The core of a rotating wash brush: it carries the bristle sleeve and is driven from one end.

The sleeve is bought, 1,200 mm long, weighs 1.1 kg and has a bore for a 30 mm core. An end piece enters each end of the core and is bonded in. Both will be turned to suit your bore, with 0.2 mm for the adhesive. Their shoulders are 1,192 mm apart. From the middle of the roller, a 5 mm cross pin goes through core and end piece at 582 mm each way. The pins, not the shoulders, fix the end pieces' places.

The bearings are about 1,230 mm apart. Drive torque is 5.8 N m, with 8.5 N m at peak, at 300 rpm. The brush should sag well under 1 mm, or it washes unevenly. It is wet all day. 200 a year.

Sag decides the wall. A 30 mm aluminium tube with 2 mm walls weighs 0.57 kg. With the sleeve that is 16 N over 1,230 mm, and it sags about 0.3 mm. A solid bar would add weight to a machine that people carry, for little gain.

Torque is no trouble: 8.5 N m gives under 4 MPa in the tube. At the pin it makes a pair of forces of 8.5/0.028 = 304 N, one on each wall. That is 30 MPa on 5 x 2 mm, even if the adhesive did nothing.

So this is stock 6061 tube, sawn to length. I cut it to 1,191 mm, which leaves 0.5 mm at each shoulder. The saw cut then needs no facing, since the pins set the position.

The only other work is a 5 mm hole straight through at each end, 582 mm from the middle. The two holes are parallel.

CAD program (OpenSCAD, mm):

```openscad
// Roller tube.

$fn = 96;

SIDES = [-1, 1];  // the tube's two ends, along Z
CORE_D = 30;
CORE_WALL = 2;
CORE_X = 596;
PIN_X = 582;
PIN_D = 5;

module rod(d, start, end) {
    translate([0, 0, start])
        cylinder(d = d, h = end - start);
}

difference() {
    rod(CORE_D, 0.5 - CORE_X, CORE_X - 0.5);  // the pins, not the sawn ends, place the spigots
    rod(CORE_D - 2 * CORE_WALL, -CORE_X, CORE_X);
    for (s = SIDES)
        translate([0, 0, s * PIN_X])
            rotate([90, 0, 90])
                rod(PIN_D, -CORE_D, CORE_D);
}
```
